The whole panel gripper hangs from this piece under a robot's wrist. The origin is the centre of the wrist flange's face, z upward. The flange is 160 mm across, with six M10 threads on a 125 mm circle and a 10 mm pin at x = 62.5. Two profile beams, 40 mm wide and 720 long, lie across at x = ±280, with their slotted tops at z = −12. Upright valve plates, 12 mm thick, hang at y = ±366 from x = −145 to 172, each with three M6 threads in its top edge, at x = −110, 40 and 150. A hose foot 110 mm across sits on top at x = 352, y = −100; its lines need a 50 mm way down, and it has four M6 threads on 92 mm. About 175 kg hang from the beams, and every kilogram here is lost to the panel. 60 yearly.

All the neighbours meet in nearly one plane, so a flat plate does the job. It is laser-cut from 15 mm 6061, and the router then cuts the recess and the holes.

A recess of 160 mm, 3 mm deep, centres the plate on the flange's rim and leaves 12 mm under it, which puts the underside on the beams. The M10 screws come from below. Eight M8 screws hold the beams, four to each.

Each beam pulls with about 0.86 kN. Beside the flange's screws that gives 860 × 218 mm over a section of 424 × 12 mm, or 18 MPa. So there is metal to spare, and four windows save about 4.7 kg. The plate weighs some 13 kg.

The outline widens to 744 mm only where the valve plates hang, and runs out to x = 410 under the hose foot.

CAD program (CadQuery, mm):

```python
"""Deck."""

import cadquery as cq

FLANGE_D = 160
FLANGE_CIRCLE = 125
DECK_T, DECK_UNDER = 15, -12
DECK_OUTLINE = [(-300, 280, 10), (-185, 280, 20), (-150, 372, 10), (176, 372, 10), (210, 280, 20), (320, 280, 20), (410, 170, 20)]  # one half
DECK_WINDOWS = [(-235, -130, -170, 170), (130, 235, -170, 170), (-70, 70, 150, 310), (-70, 70, -310, -150)]
HOSE_AT = (352, -100)
HOSE_HOLE = 50
BEAM_X = 280
SIDE_Y = 372
HOLDER_T = 12
VALVES_AT = (40, -64)
CLEARANCE = {6: 6.6, 8: 9, 10: 11}
COUNTERBORE = {8: 15}


def grid_of(xs, ys):
    return [(x, y) for x in xs for y in ys]


DECK_BOLTS = grid_of((-BEAM_X, BEAM_X), (-220, -30, 30, 220))
DECK_BOLTS_GRIP = 9
VALVE_PLATE_BOLTS = grid_of((-110, VALVES_AT[0], 150), (HOLDER_T / 2 - SIDE_Y, SIDE_Y - HOLDER_T / 2))
TOOL_DOWEL = (FLANGE_CIRCLE / 2, 0)
DECK_TOP = cq.Workplane("XY", origin=(0, 0, DECK_UNDER + DECK_T))
DECK_PLAN = DECK_OUTLINE + [(x, -y, r) for x, y, r in DECK_OUTLINE[::-1]]

deck = (
    cq.Workplane("XY", origin=(0, 0, DECK_UNDER))
    .polyline([(x, y) for x, y, _ in DECK_PLAN])
    .close()
    .extrude(DECK_T)
)
for x, y, radius in DECK_PLAN:
    corner = cq.selectors.NearestToPointSelector((x, y, DECK_UNDER + DECK_T / 2))
    deck = deck.edges(corner).fillet(radius)

for x0, x1, y0, y1 in DECK_WINDOWS:
    window = (
        cq.Workplane("XY", origin=((x0 + x1) / 2, (y0 + y1) / 2, DECK_UNDER))
        .rect(x1 - x0, y1 - y0)
        .extrude(DECK_T)
        .edges("|Z")
        .fillet(20)
    )
    deck = deck.cut(window)

# flange recess
deck = (
    deck.copyWorkplane(DECK_TOP)
    .circle(FLANGE_D / 2)
    .cutBlind(-(DECK_UNDER + DECK_T))
    .faces(">Z")
    .edges(cq.selectors.RadiusNthSelector(-1))
    .chamfer(0.5)
)

# screws, dowel and hose
deck = (
    deck.copyWorkplane(DECK_TOP)
    .pushPoints(DECK_BOLTS)
    .cboreHole(CLEARANCE[8], COUNTERBORE[8], DECK_T - DECK_BOLTS_GRIP)
    .pushPoints(VALVE_PLATE_BOLTS)
    .hole(CLEARANCE[6])
    .polarArray(FLANGE_CIRCLE / 2, 30, 360, 6)
    .hole(CLEARANCE[10])
    .pushPoints([TOOL_DOWEL])
    .hole(10)
    .pushPoints([HOSE_AT])
    .hole(HOSE_HOLE)
    .center(*HOSE_AT)
    .polarArray(92 / 2, 45, 360, 4)
    .hole(CLEARANCE[6])
)

result = deck
```
